The motor of a small servo drives this wheel, the first of a reduction train.

- Driving pinion: 8 teeth, module 0.3, 20°, profile shift +0.3, 7.95 mm from the wheel's axis. The reduction is 5.625:1.
- The wheel turns a second pinion on its own axis, which enters from above and must be gripped without slip. That pinion has 11 teeth of module 0.3, shift +0.4, shortened to 3.75 mm across over its lower 1.2 mm.
- Torque at motor stall is 62 mN m; speed is about 3,100 rpm.
- Between the thrust face below and the next wheel above there is 1.75 mm, running clearance included.
- The shafts stand in plastic mouldings, so the mesh must run free if their distance varies a little.
- It runs greased; 50,000 a year.

The ratio gives 8 × 5.625 = 45 teeth. Their profile shift is −0.3, which balances the pinion's +0.3 and keeps the centre distance at 7.95 mm.

The tooth load is only 62 mN m / 6.75 mm = 9 N. Over a 1.2 mm face that is about 100 MPa at the root, with all of it at the tip of one tooth. Annealed stainless steel 420 yields at about 345 MPa, so the wheel can stay soft. The width also leaves 0.55 mm of the height for clearance. Each tooth is 0.04 mm thin, which gives the mesh play when the moulded seats vary.

No separate key fits in so small a hub. The hole is broached to the shape of the 11-tooth pinion instead: the flanks drive, size on size, and the tips alone are pressed by 0.015 mm. A countersink 3.9 mm wide on the upper side leads the pinion in.

The blank is turned, then broached, and hobbed on that socket so that the teeth run true to the pinion.

The model, in CadQuery:

```python
"""First wheel."""

import math
import cadquery as cq

BACKLASH = 0.01  # off each tooth, unless a gear states its own
FAST_BACKLASH = 0.04  # off the wheels of the three fast meshes, which must run free wherever their moulded seats lie


class Gear:
    def __init__(self, module, teeth, shift, width, backlash=BACKLASH):
        self.module = module
        self.teeth = teeth
        self.shift = shift
        self.width = width
        self.backlash = backlash


PRESSURE_ANGLE = 20
FIRST_WHEEL = Gear(0.3, 45, -0.3, 1.2, FAST_BACKLASH)
FIRST_PINION = Gear(0.3, 11, 0.4, 3.2)  # the pinion that this wheel grips
STUB = 1.5  # modules by which a pinion's stubbed end is larger than its pitch circle
STUB_PRESS, STUB_LEAD = 0.015, 0.15  # H7/s6 over the tips alone, a hard pinion in a tough wheel; the flanks drive, size on size
BREAK = 0.1  # overlap of the socket with the round hole


def polar(r, degrees):
    return r * math.cos(math.radians(degrees)), r * math.sin(math.radians(degrees))


def tip_d(gear):
    return gear.module * (gear.teeth + 2 + 2 * gear.shift)


def root_d(gear):
    return gear.module * (gear.teeth - 2.5 + 2 * gear.shift)


def pitch_d(gear):
    return gear.module * gear.teeth


def stub_d(pinion):
    return pitch_d(pinion) + STUB * pinion.module


def half_pitch(gear):
    return 180 / gear.teeth


def clocking(wheel):
    """The turn that brings a wheel's gap opposite the tooth that drives it."""
    return half_pitch(wheel)


def half_tooth(gear, r):
    """Half the angle of a tooth at radius r."""
    angle = math.radians(PRESSURE_ANGLE)
    there = math.acos(min(1, gear.module * gear.teeth / 2 * math.cos(angle) / r))
    thickness = math.pi / 2 + 2 * gear.shift * math.tan(angle) - gear.backlash / gear.module
    return math.degrees(thickness / gear.teeth + math.tan(angle) - angle - math.tan(there) + there)


def tooth_gaps(gear):
    """All the gaps of a gear that has a tooth on +x."""
    root, past = root_d(gear) / 2, tip_d(gear) / 2 + gear.module / 10
    start = max(root, gear.module * gear.teeth / 2 * math.cos(math.radians(PRESSURE_ANGLE)))
    radii = [start + (past - start) * k / 5 for k in range(6)]
    left = [polar(r, half_pitch(gear) - half_tooth(gear, r)) for r in radii]
    right = [(x, -y) for x, y in left]
    foot = polar(root, half_pitch(gear) - half_tooth(gear, start))
    outline = cq.Workplane("XY").moveTo(*foot)
    if start > root:
        outline = outline.lineTo(*left[0])
    outline = (
        outline.spline(left[1:], includeCurrent=True)
        .lineTo(past + gear.module / 10, 0)
        .lineTo(*right[-1])
        .spline(right[-2::-1], includeCurrent=True)
    )
    if start > root:
        outline = outline.lineTo(foot[0], -foot[1])
    gap = outline.threePointArc((root, 0), foot).close().extrude(gear.width).val()
    return (
        cq.Workplane("XY")
        .polarArray(0, half_pitch(gear), 360, gear.teeth)
        .eachpoint(lambda loc: gap.moved(loc))
    )


def stub_socket(wheel, pinion):
    """Corners of the broached hole that grips a pinion's stubbed teeth."""
    inner, outer = (pitch_d(pinion) - BREAK) / 2, (stub_d(pinion) - STUB_PRESS) / 2
    flank = [(r, half_tooth(pinion, r)) for r in (inner, (inner + outer) / 2, outer)]
    tooth = [*[(r, -angle) for r, angle in flank], (outer, 0), *reversed(flank)]
    return [polar(r, (2 * k * half_pitch(pinion)) - clocking(wheel) + angle) for k in range(pinion.teeth) for r, angle in tooth]


def socket_mouth(pinion):
    """Diameter of the countersink that leads a pinion's stub into its wheel."""
    return stub_d(pinion) + STUB_LEAD


gear = FIRST_WHEEL
pinion = FIRST_PINION

socket = cq.Workplane("XY").polyline(stub_socket(gear, pinion)).close().extrude(gear.width)

wheel = (
    cq.Workplane("XY")
    .circle(tip_d(gear) / 2)
    .extrude(gear.width)
    .faces(">Z")
    .workplane()
    .cskHole(pitch_d(pinion), socket_mouth(pinion), 90)
    .cut(tooth_gaps(gear))
    .cut(socket)
)

result = wheel
```
